Nine of these sheets, with one pierced end sheet, form the 5 mm high four-pole stator core of a small fan motor, so 4.5 million are needed a year. The core is glued on a 6.5 mm tube, and a four-pole magnet ring of 17.6 mm bore turns round it at 9,000 rpm, sending about 8 µWb through each pole. Each pole carries 185 turns of 0.07 mm wire, wound in place over insulation that takes up 0.6 mm on every slot wall. The unpowered magnet must never rest on a dead point, the core must fit its insulation only one way up, and the sheets must hold together before they are wound.

The flux reverses hundreds of times a second, so the core is built from coated 0.5 mm electrical steel, M400-50A, stamped in a progressive die. The poles are 2.4 mm wide: over 5 mm of stack that is 12 mm², and 8 µWb makes about 0.7 T, well short of saturation.

Each pole's outer arc has a radius of 8.3 mm but is centred 0.3 mm to one side. The gap to the magnet so widens from 0.3 to 0.7 mm across the shoe, and the magnet settles off the dead point. Slot mouths of 1.2 mm let the wire in.

A notch at 35°, off the slot's middle at 45°, fits the insulation one way up only. At the root of each pole a half-sheared peg, 1.02 mm across and 0.25 mm high, presses into the 1 mm pit of the next sheet. The 6.58 mm bore leaves room for glue.

CAD program (FreeCAD, mm):

```python
"""Lamination. Its pegs are pressed into the pits of the next sheet."""

import FreeCAD as App
import Part
from FreeCAD import Vector
from math import cos, hypot, radians, sin, sqrt

TUBE_D = 6.5
POLES = 4
SHEET_T = 0.5
CORE_BORE, CORE_R, TOOTH_W, SHOE_R, MOUTH_W, SHEET_BLEND = TUBE_D + 0.08, 4.5, 2.4, 7.4, 1.2, 0.3
POLE_R, POLE_SHIFT = 8.3, 0.3  # the air gap widens from 0.3 to 0.7 across each shoe, so the rotor parks off the dead point
DIMPLE_R, DIMPLE_D, DIMPLE_H, DIMPLE_GRIP = 4.4, 1, 0.25, 0.02  # half-sheared pegs lock the sheets into one pack
INDEX_D, INDEX_ANGLE = 1, 35  # a notch off the slot's middle takes a rib of the liners, so the pack fits one way up only
LINER_PLAY = 0.1

ORIGIN = Vector(0, 0, 0)
Z = Vector(0, 0, 1)


def polar(r, angle, z=0):
    return Vector(r * cos(radians(angle)), r * sin(radians(angle)), z)


def bar(length, width):
    return Part.makeBox(length, width, SHEET_T, Vector(-length / 2, -width / 2, 0))


def slots():
    """The winding slots between the poles."""
    body = Part.makeCylinder(SHOE_R, SHEET_T)
    mouth = bar(2 * (POLE_R + 1), MOUTH_W)
    tooth = bar(2 * POLE_R, TOOTH_W)
    for i in range(POLES // 2):
        body = body.fuse(mouth.rotated(ORIGIN, Z, (i + 0.5) * 360 / POLES))
    body = body.cut(Part.makeCylinder(CORE_R, SHEET_T))
    for i in range(POLES // 2):
        body = body.cut(tooth.rotated(ORIGIN, Z, i * 360 / POLES))
    index = Part.makeCylinder(INDEX_D / 2, SHEET_T, polar(CORE_R + LINER_PLAY, INDEX_ANGLE))
    return body.fuse(index).removeSplitter()


def pole_faces():
    """The lamination's rim: each pole's arc stands a little off centre."""

    def rim_point(angle):
        a = radians(angle)
        return polar(POLE_SHIFT * sin(a) + sqrt(POLE_R**2 - (POLE_SHIFT * cos(a)) ** 2), angle)

    start, end = rim_point(-180 / POLES), rim_point(180 / POLES)
    outline = Part.Wire([
        Part.LineSegment(ORIGIN, start).toShape(),
        Part.Arc(start, Vector(POLE_R, POLE_SHIFT, 0), end).toShape(),
        Part.LineSegment(end, ORIGIN).toShape(),
    ])
    quarter = Part.Face(outline).extrude(Vector(0, 0, SHEET_T))
    rim = quarter
    for i in range(1, POLES):
        rim = rim.fuse(quarter.rotated(ORIGIN, Z, i * 360 / POLES))
    return rim.removeSplitter()


def dimples(d, z):
    return [
        Part.makeCylinder(d / 2, DIMPLE_H, polar(DIMPLE_R, i * 360 / POLES, z))
        for i in range(POLES)
    ]


sheet = pole_faces().cut(slots()).removeSplitter()
corners = [
    e
    for e in sheet.Edges
    if e.BoundBox.ZLength > SHEET_T / 2
    and hypot(e.CenterOfMass.x, e.CenterOfMass.y) < SHOE_R + 0.01
]
sheet = sheet.makeFillet(SHEET_BLEND, corners)
sheet = sheet.cut(Part.makeCylinder(CORE_BORE / 2, SHEET_T))

pits = dimples(DIMPLE_D, 0)
pegs = dimples(DIMPLE_D + DIMPLE_GRIP, SHEET_T)

result = sheet.cut(pits).multiFuse(pegs).removeSplitter()
Part.show(result)
```
